The part closes the top, upper sides and rear of a fan-cooled power module 103 wide, 85 high and 224 deep; 46 m³/h of air must leave through the rear, without admitting a 12 mm finger. With x from the centre (right seen from behind), y from the rear plane and z from the underside, the lower shell's sides end at z 47.6 and its floor starts at y 1.2. Connectors 41 x 14.6 at (x, z) = (-17.5, 72.7) and 61 x 14.6 at (12.5, 12.3) stand out 6 and need guarding; 5.4 mm standoffs sit in the top at (x, y) = (-34, 13), (-10.5, 40), (44.5, 141), (-44.5, 200) and (40, 190), an M3 spacer at (43, 18.5), and an M4 earth stud in the right side at (y, z) = (17, 66). The lower shell needs M3 threads at (7, 16) on both sides, the front plate offers them at (215.5, 72), screws must lie flush, and 3,000 are made yearly.

One blank of 1 mm galvanised steel DX51D, punched and folded, gives the top, both sides and the rear wall. The rear wall reaches down to z 0 and so closes the end of the lower shell too.

Its side flanges lie 0.1 mm inside the case sides and carry tapped collars. Those at z 16 take the lower shell's screws; those at z 69 tie this shell's own corners together.

The air leaves through 127 hexagons, 5.3 across flats with 1 mm webs. Their 31 cm² gives 0.0128 / 0.0031 = 4.1 m/s, and no finger enters.

Each connector window leaves 0.4 mm all round. A lip folded out of the wall beside it reaches 6.5 mm, half a millimetre past the connector. The sides end at z 48.2 for a 0.6 mm seam, and 120° countersinks keep the screw heads within the sheet.

CAD program (FreeCAD, mm):

```python
"""Upper shell."""

import math

import FreeCAD as App
import Part
from FreeCAD import Vector

W, H, L = 103, 85, 224
T, R = 1, 1  # sheet, inside radius of all bends
SIDE_Y = 1.2
SEAM_Z = 48.2
RELIEF, CORNER = 1.2, 2.5  # slits beside bends; the notch where three walls meet
FLANGE_X, FLANGE_Y, FLANGE_Z = W / 2 - T - 0.1, 11.5, (7, 78)  # the rear wall's side flanges; the front plate's are as far apart
REAR_SCREWS = [(7, 16), (7, 69)]
FRONT_SCREWS = [(215.5, 18.5), (215.5, 72)]
CASE_CSK, COLLAR_H = (3.4, 5.6, 120), 1.1  # hole, top and cone for M3 sheet screws, whose heads stay within the outer sheet
HEX_AF, HEX_PITCH, HEX_ROW = 5.3, 6.3, 5.46  # the rear wall's vents, row by row from the middle
HEX_ROWS = {6: [-7, *range(2, 8)], 5: range(1, 7), 4: [-7, *range(2, 8)], -4: range(-7, -3), -5: [-6, -4],
            **{row: range(-7, 8 - row % 2) for row in range(-3, 4)}}
VENTS = [(H / 2 + row * HEX_ROW, (k + row % 2 / 2) * HEX_PITCH) for row in sorted(HEX_ROWS) for k in HEX_ROWS[row]]  # z, x
STUD_D = 5.4
STUD_H = 6
TOP_STUDS = [(-34, 13), (-10.5, 40), (44.5, 141), (-44.5, 200), (40, 190)]
TOP_SCREW = (43, 18.5)  # holds the input board by a threaded spacer
EARTH = (17, 66)
EARTH_D = 4
PLUG_Z = (-2.6, 12)
PLUG_GAP = 0.4
AC_X = -17.5
AC_W = 41
DC_X = 12.5
DC_W = 61
AC_LIP, DC_LIP, LIP_OUT, LIP_R = (-36.7, 2.2), (-17.2, 34.5), 6.5, 2.5  # guard lips at the windows
PCB = 1.6
DECK = STUD_H + PCB
WINDOW_Z = (DECK + PLUG_Z[0] - PLUG_GAP, DECK + PLUG_Z[1] + PLUG_GAP)  # the DC window; the AC window mirrors it
WINDOWS = [(DC_X, DC_W + 2 * PLUG_GAP, *WINDOW_Z, DC_LIP, 1), (AC_X, AC_W + 2 * PLUG_GAP, H - WINDOW_Z[1], H - WINDOW_Z[0], AC_LIP, -1)]

ORIGIN, X, Y, Z = Vector(), Vector(1, 0, 0), Vector(0, 1, 0), Vector(0, 0, 1)
XY = App.Rotation()
XZ = App.Rotation(X, 90)  # faces -y
YZ = App.Rotation(Vector(1, 1, 1), 120)  # faces +x


def block(xs, ys, zs):
    size = [abs(b - a) for a, b in (xs, ys, zs)]
    return Part.makeBox(*size, Vector(min(xs), min(ys), min(zs)))


def folded(origin, rotation, corner, ends, length):
    """A strip of sheet with one square bend: its outer corner, and how far the legs reach in x and y."""
    (cx, cy), (ex, ey) = corner, ends
    sx, sy = math.copysign(1, ex - cx), math.copysign(1, ey - cy)
    mx, my = cx + sx * (R + T), cy + sy * (R + T)  # middle of the bend
    outer, inner = (R + T) * math.sqrt(0.5), R * math.sqrt(0.5)
    a, b = Vector(ex, cy, 0), Vector(mx, cy, 0)
    c, d = Vector(cx, my, 0), Vector(cx, ey, 0)
    e, f = Vector(cx + sx * T, ey, 0), Vector(cx + sx * T, my, 0)
    g, h = Vector(mx, cy + sy * T, 0), Vector(ex, cy + sy * T, 0)
    outline = [
        Part.LineSegment(a, b),
        Part.Arc(b, Vector(mx - sx * outer, my - sy * outer, 0), c),
        Part.LineSegment(c, d),
        Part.LineSegment(d, e),
        Part.LineSegment(e, f),
        Part.Arc(f, Vector(mx - sx * inner, my - sy * inner, 0), g),
        Part.LineSegment(g, h),
        Part.LineSegment(h, a),
    ]
    strip = Part.Face(Part.Wire([curve.toShape() for curve in outline])).extrude(Z * length)
    strip.Placement = App.Placement(origin, rotation)
    return strip


def countersunk(point, direction):
    hole_d, top_d, angle = CASE_CSK
    depth = top_d / 2 / math.tan(math.radians(angle / 2))
    hole = Part.makeCylinder(hole_d / 2, T, point, direction)
    return hole.fuse(Part.makeCone(top_d / 2, 0, depth, point, direction))


# top and sides
side = folded(Vector(0, L, 0), XZ, (W / 2, H), (0, SEAM_Z), L - SIDE_Y)
side = side.cut([countersunk(Vector(W / 2, y, z), -X) for y, z in (REAR_SCREWS[1], FRONT_SCREWS[1])])
shell = side.fuse(side.mirror(ORIGIN, X))
shell = shell.cut(block((-W / 2, W / 2), (0, CORNER), (H - CORNER, H)))
shell = shell.fuse(
    folded(Vector(CORNER - W / 2, 0, 0), YZ, (0, H), (2 * CORNER, H - 2 * CORNER), W - 2 * CORNER)
)

# the rear wall
wall = block((-W / 2, W / 2), (0, T), (0, H - CORNER))
for way in (-1, 1):
    wall = wall.cut(
        block((way * (W / 2 - CORNER - T), way * W / 2), (0, T), (FLANGE_Z[0] - RELIEF, FLANGE_Z[1] + RELIEF))
    )
shell = shell.fuse(wall)

# side flanges with extruded collars, tapped M3, on the inner face
flange = folded(Vector(0, 0, FLANGE_Z[0]), XY, (FLANGE_X, 0), (W / 2 - 5, FLANGE_Y), FLANGE_Z[1] - FLANGE_Z[0])
for y, z in REAR_SCREWS:
    collar = Vector(FLANGE_X - T - COLLAR_H, y, z)
    flange = flange.fuse(Part.makeCylinder((3 + T) / 2, COLLAR_H, collar, X))
    flange = flange.cut(Part.makeCylinder(3 / 2, T + COLLAR_H, collar, X))
shell = shell.fuse(flange).fuse(flange.mirror(ORIGIN, X))

for middle, wide, z0, z1, (x0, x1), way in WINDOWS:
    edge = z1 if way > 0 else z0
    shell = shell.cut(block((middle - wide / 2, middle + wide / 2), (0, T), (z0, z1)))
    shell = shell.cut(block((x0 - RELIEF, x1 + RELIEF), (0, T), (edge, edge + way * (R + T))))
    lip = folded(Vector(x0, 0, 0), YZ, (T, edge), (-LIP_OUT, edge + way * (R + T + 0.5)), x1 - x0)
    corners = [e for e in lip.Edges if e.CenterOfMass.y < 0.01 - LIP_OUT and e.Length < 2 * T]
    shell = shell.fuse(lip.makeFillet(LIP_R, corners))

shell = shell.cut(Part.makeCylinder(EARTH_D / 2, T, Vector(W / 2, *EARTH), -X))
shell = shell.cut([Part.makeCylinder(STUD_D / 2, T, Vector(x, y, H), -Z) for x, y in TOP_STUDS])
shell = shell.cut(countersunk(Vector(*TOP_SCREW, H), -Z))

hex_r = HEX_AF / math.cos(math.radians(30)) / 2
honeycomb = []
for z, x in VENTS:
    angles = [math.radians(60 * i) for i in range(6)]
    points = [Vector(x + hex_r * math.sin(a), 0, z + hex_r * math.cos(a)) for a in angles]
    honeycomb.append(Part.Face(Part.makePolygon(points + points[:1])).extrude(Y * T))
result = shell.cut(honeycomb).removeSplitter()
Part.show(result)
```
